Please design the carrier that lets a 37 kg motor slide on its frame to tension the belts. Datum: motor axis at mid travel, in the frame's flat face; x toward the motor, y across, z up.

The motor has an IEC 132 B5 flange: 300 mm wide, spigot 230 mm and 4 mm long, four M12 bolts on a 265 mm circle. The same bolts clamp carrier and motor to the frame. Travel is 15 mm up and down.

An M10 screw, held in the frame, stands upright at x 27, y −110 and moves the carrier with up to 700 N. It reaches down to z 133; its collar ends at z 181.5. The frame's cheeks stand at y ±160. Below, at z −160, lies a base plate with an opening from y −125 to 125.

Indoor use; 800 a year.

The carrier is a 5 mm sheet of S235, laser-cut, with a single fold. Being 5 mm thick, it swallows the 4 mm spigot, so the spigot cannot rub on the frame. The spigot's hole is 230.4 mm, the bolt holes 13 mm.

A tab 80 mm wide is folded over at the top for the screw; its 12.5 mm hole takes the collar of an M10 weld nut. 700 N at 24.5 mm from the sheet make 17,150 N mm, or 51 MPa in the fold (W = 333 mm³). The tab's top is at z 165, so even at the upper end of travel it stays 1.5 mm under the screw's collar.

At the lower end the carrier dips 5 mm into the base plate's opening. Square corners at y ±150 would land on the plate. With 60 mm radii the carrier is only 114 mm to each side there, and passes.

CAD program (CadQuery, mm):

```python
"""Motor plate. Takes the motor's IEC 132 B5 flange and hangs on the take-up screw."""

from math import sqrt
import cadquery as cq

FRAME_T = 5
B5_FLANGE = 300
B5_SPIGOT = 230
B5_SQUARE = 265 / sqrt(2)
TAKE_UP_AT = (27, -110)
PLATE_TOP = 165

half = B5_FLANGE / 2
bend_r = 2 * FRAME_T  # outside radius of the bend
bend_z = PLATE_TOP - bend_r

plate = (
    cq.Workplane("YZ")
    .moveTo(-half, -half)
    .rect(B5_FLANGE, bend_z + half, centered=False)
    .extrude(FRAME_T)
    .edges("|X and <Z")
    .fillet(60)
    .faces("<X")
    .workplane(origin=(0, 0, 0))
    .hole(B5_SPIGOT + 0.4)
    .faces("<X")
    .workplane(origin=(0, 0, 0))
    .rect(B5_SQUARE, B5_SQUARE, forConstruction=True)
    .vertices()
    .hole(13)
)

# The bend and its leg, 80 wide from the plate's -y edge
flange = (
    cq.Workplane("XZ", origin=(0, -half + 80, 0))
    .moveTo(0, bend_z)
    .threePointArc(
        (bend_r - bend_r / sqrt(2), bend_z + bend_r / sqrt(2)),
        (bend_r, PLATE_TOP),
    )
    .lineTo(45, PLATE_TOP)
    .lineTo(45, PLATE_TOP - FRAME_T)
    .lineTo(bend_r, PLATE_TOP - FRAME_T)
    .threePointArc(
        (bend_r - FRAME_T / sqrt(2), bend_z + FRAME_T / sqrt(2)),
        (FRAME_T, bend_z),
    )
    .close()
    .extrude(80)
)

result = (
    plate.union(flange)
    .faces(">Z")
    .workplane(origin=(*TAKE_UP_AT, PLATE_TOP))
    .hole(12.5, FRAME_T)
)
```
